Lower cover for a gate ram, to keep splashes (IP44) and sun off motor and wiring. It carries no thrust. Fitters must be able to drop it with the cable connected.

Positions run from the rear pivot along the rod; heights from the rod's axis. The upper cover meets it at -11 mm, from 57 to 291 mm. The motor spans 75 to 149 mm with its ears, 42 mm to the right and 38 mm to the left, and reaches down to -106.4 mm. At the rear a neck 42 mm wide comes out, down to -16 mm, and a cable gland, 22 mm across the corners of its hexagon, at -33 mm, 5 mm left. The gland is screwed into the case's bulkhead, which is 37 mm wide there, has its rear face at 61 mm and reaches down to -47 mm. At the front a 52 mm square tube leaves, wrapped in 2 mm sponge tape.

The upper cover takes 3.5 mm tapping screws from below at (66, ±28), through case ears whose undersides are at -4 mm, and at (149, ±39), with boss ends at -21.5 mm. Stay within 110 mm wide and 120 mm deep. 4,000 a year.

ASA keeps its colour and toughness in sunlight, and at 4,000 a year a mould suits the shape. Walls are 2.5 mm, thinning to 2 mm at the nose, with 1.5° of draft on the flanks.

The body is 94 mm wide and its floor lies at -110 mm, 1.1 mm below the motor inside. Ahead of the motor the floor rises at 33° to the tube.

Everything opens up or down, so the mould needs no slides. The gland's slot runs up to the seam, which lets the cover drop past a connected cable. The case's bulkhead, 1 mm inside the rear wall, backs what the slot leaves open round the gland. The four screws sit in upright channels that end at -24 mm. The rear pair has posts that rise to the case's ears and clamp the cover there.

At the seam a lip 2.3 mm high stands inside the upper cover's skirt with 0.15 mm of play, so rain runs down outside it. Two slots in the floor, 0.8 mm wide and 12 mm long inside, drain what still gets in. The first digit of IP44 shuts out a 1 mm probe, which plain 3 mm holes would let in. Each slot flares to 3.7 mm wide at the underside, as water clings in a narrow mouth.

CAD program (build123d, mm):

```python
"""Lower cover."""

import math
from functools import cache
from build123d import *

AXIS_Z = 110
COVER_X, KNEE_X, NOSE_X = 57, 165, 291
COVER_W = 94
NOSE_W = 60
NOSE_H = 59
CORNER_R = 9
KEEL_R = 5.5
KNEE_R = 40
FLANK_BLEND = 28
WALL, NOSE_WALL, COVER_DRAFT, BOSS_DRAFT = 2.5, 2, 1.5, 0.7
SEAM_Z = -11
LIP_H, LAP, LAP_PLAY = 2.3, 1.2, 0.15  # lapped seam
GROOVE_X, GROOVE_Y, GROOVE_W, GROOVE_Z = 149, 39, 12, -24
EAR_X = 66
EAR_Y = 28
EAR_GROOVE_W = 10
BOSS_D = 7
BOSS_HOLE = 4
GLAND_SLOT_W = 23  # open to the seam, so that the cover comes off the wired ram
SEAL_GAP = 1.2
DRAINS_X, DRAIN_W, DRAIN_L, DRAIN_FLARE = (68, 150), 0.8, 12, 30  # too narrow for the 1 mm probe of IP44
JAW_EDGE_R = 3
NECK_W = 42
NECK_H = {1: 21, -1: 16}
FLANGE_T = 4
GLAND_Y = 5
GLAND_Z = -33
TUBE = 52
TUBE_R = 10
FINE_DRAFT = 0.6


def slope(degrees):
    return math.tan(math.radians(degrees))


def turned(outline):
    """The solid of revolution about Z with this outline of (diameter, z) corners."""
    with BuildPart() as part:
        with BuildSketch(Plane.XZ):
            Polygon(*[(d / 2, z) for d, z in outline], align=None)
        revolve(axis=Axis.Z)
    return part.part


def post(x, y, d, z0, z1, draft):
    """An upright cone, d across at z0, that narrows toward z1 by the draft."""
    return Pos(x, y, 0) * turned([(0, z0), (d, z0), (d - 2 * abs(z1 - z0) * slope(draft), z1), (0, z1)])


def pad(x, y, length, width, radius, z0, z1, draft):
    """An upright block with round corners, of this size at z0, that narrows toward z1 by the draft."""
    with BuildPart() as part:
        for z in (z0, z1):
            less = abs(z - z0) * slope(draft)
            with BuildSketch(Plane.XY.offset(z)), Locations((x, y)):
                RectangleRounded(length - 2 * less, width - 2 * less, radius - less)
        loft(ruled=True)
    return part.part


def cover_plan(inset, lean=0, half=COVER_W / 2):
    """The housing seen from above, running on past the nose; inset goes into the wall, lean is the draft's share."""
    wide, narrow, past = half - inset - lean, NOSE_W / 2 - inset * NOSE_WALL / WALL - lean, 10
    side = [(COVER_X + inset + lean, wide), (KNEE_X, wide), (NOSE_X + past, narrow - past * (wide - narrow) / (NOSE_X - KNEE_X))]
    with BuildSketch() as plan:
        Polygon(*[(x, -y) for x, y in side], *side[::-1], align=None)
        fillet(plan.vertices().group_by(Axis.X)[1], FLANK_BLEND / math.tan(math.atan2(wide - narrow, NOSE_X - KNEE_X) / 2))
        fillet(plan.vertices().group_by(Axis.X)[0], CORNER_R - inset - lean)
    return plan.sketch


def nose_plane(inset, side):
    return Plane((NOSE_X - inset, 0, SEAM_Z), z_dir=(1, 0, side * slope(COVER_DRAFT)))


@cache
def lower_skin(inset=0, above=0):
    """The lower cover's body: upright flanks, a flat keel, and a slope up to the nose."""
    floor = inset - AXIS_Z
    rise = (AXIS_Z - NOSE_H / 2) / (NOSE_X - KNEE_X)
    knee = KNEE_X - inset * math.tan(math.atan(rise) / 2)
    plans = [Pos(0, 0, z) * cover_plan(inset, (SEAM_Z - z) * slope(COVER_DRAFT)) for z in (SEAM_Z + above, -AXIS_Z - 1)]
    with BuildPart() as skin:
        loft(plans, ruled=True)
        with BuildSketch(Plane.XZ) as side:
            Polygon((0, floor), (knee, floor), (knee - floor / rise, 0), (0, 0), align=None)
            fillet(side.vertices().sort_by(Axis.X)[2], KNEE_R - inset)
        extrude(amount=COVER_W, both=True, mode=Mode.INTERSECT)
        under = skin.faces().filter_by(lambda face: face.normal_at().Z < -0.5)
        fillet([edge for edge in skin.edges() if sum(edge in face.edges() for face in under) == 1 and edge.center().X < NOSE_X], KEEL_R - inset)
        split(bisect_by=nose_plane(inset, -1), keep=Keep.BOTTOM)
    return skin.part


def lap(inset, height):
    """The step of the lapped seam."""
    plan = Pos(0, 0, SEAM_Z - 1) * cover_plan(inset)
    with BuildPart() as step:
        extrude(plan, height + 1, dir=(0, 0, 1))
        split(bisect_by=Plane.YZ.offset(NOSE_X - 2 * WALL - inset), keep=Keep.BOTTOM)
    return step.part


def cover_openings(more=0):
    """The ways out for the rear fork and the tube, widest at the seam."""
    with BuildPart() as ways:
        for x, width, above, below, radius, play in ((COVER_X - 2, NECK_W, NECK_H[1], NECK_H[-1], JAW_EDGE_R, LAP_PLAY), (NOSE_X - 4, TUBE, TUBE / 2, TUBE / 2, TUBE_R, SEAL_GAP)):
            gap = play + more
            y, z, sill = width / 2 + gap, above + gap, -below - gap
            widest = y + (z - SEAM_Z) * slope(FINE_DRAFT)
            with BuildSketch(Plane.YZ.offset(x)) as way:
                Polygon((y, sill), (widest, SEAM_Z), (y, z), (-y, z), (-widest, SEAM_Z), (-y, sill), align=None)
                rows = way.vertices().group_by(Axis.Y)
                fillet(rows[0] + rows[-1], radius + gap)
            extrude(amount=6)
    return ways.part


def gland_slot(more=0):
    half = GLAND_SLOT_W / 2 + more
    mouth = half + (SEAM_Z - GLAND_Z) * slope(COVER_DRAFT)
    with BuildPart() as slot:
        with BuildSketch(Plane.YZ.offset(COVER_X - 2)), Locations((GLAND_Y, GLAND_Z)):
            Polygon((-half, 0), (half, 0), (mouth, SEAM_Z - GLAND_Z), (-mouth, SEAM_Z - GLAND_Z), align=None)
            Circle(half)
        extrude(amount=6)
    return slot.part


def screw_grooves(wall=0):
    """The upright channels through which the four cover screws are driven."""
    grooves, out = [], 12
    for side in (-1, 1):
        flank, rear = GROOVE_W + 2 * wall, EAR_GROOVE_W + 2 * wall
        grooves.append(pad(GROOVE_X, side * (GROOVE_Y + out / 2), flank, flank + out, flank / 2 - 2, GROOVE_Z + wall, -AXIS_Z - 1, -1))
        grooves.append(pad(EAR_X - out / 2, side * EAR_Y, rear + out, rear, rear / 2 - 1, GROOVE_Z + wall, -AXIS_Z - 1, -1))
    return grooves


@cache
def lower_room(wall):
    with BuildPart() as room:
        add(lower_skin(wall, LIP_H + 1))
        add(screw_grooves(wall), mode=Mode.SUBTRACT)
    return room.part


with BuildPart() as cover:
    add(lower_skin())
    add(lap(LAP + LAP_PLAY, LIP_H))
    add(lower_room(WALL), mode=Mode.SUBTRACT)
    add(screw_grooves(), mode=Mode.SUBTRACT)
    add(cover_openings(), mode=Mode.SUBTRACT)
    add(gland_slot(), mode=Mode.SUBTRACT)
    for side in (-1, 1):
        add(post(EAR_X, side * EAR_Y, BOSS_D + 1, -FLANGE_T, GROOVE_Z + 1, -BOSS_DRAFT))
        add(post(EAR_X, side * EAR_Y, BOSS_HOLE, GROOVE_Z - 1, 0, -BOSS_DRAFT), mode=Mode.SUBTRACT)
        add(post(GROOVE_X, side * GROOVE_Y, BOSS_HOLE, GROOVE_Z - 1, SEAM_Z, 0), mode=Mode.SUBTRACT)
    # The drain slots are narrowest at the inner face and flare downward, so that water lets go
    add([pad(x, 0, DRAIN_W, DRAIN_L, DRAIN_W / 2 - 0.1, WALL - AXIS_Z, -AXIS_Z - 1, -DRAIN_FLARE) for x in DRAINS_X], mode=Mode.SUBTRACT)

result = cover.part
```
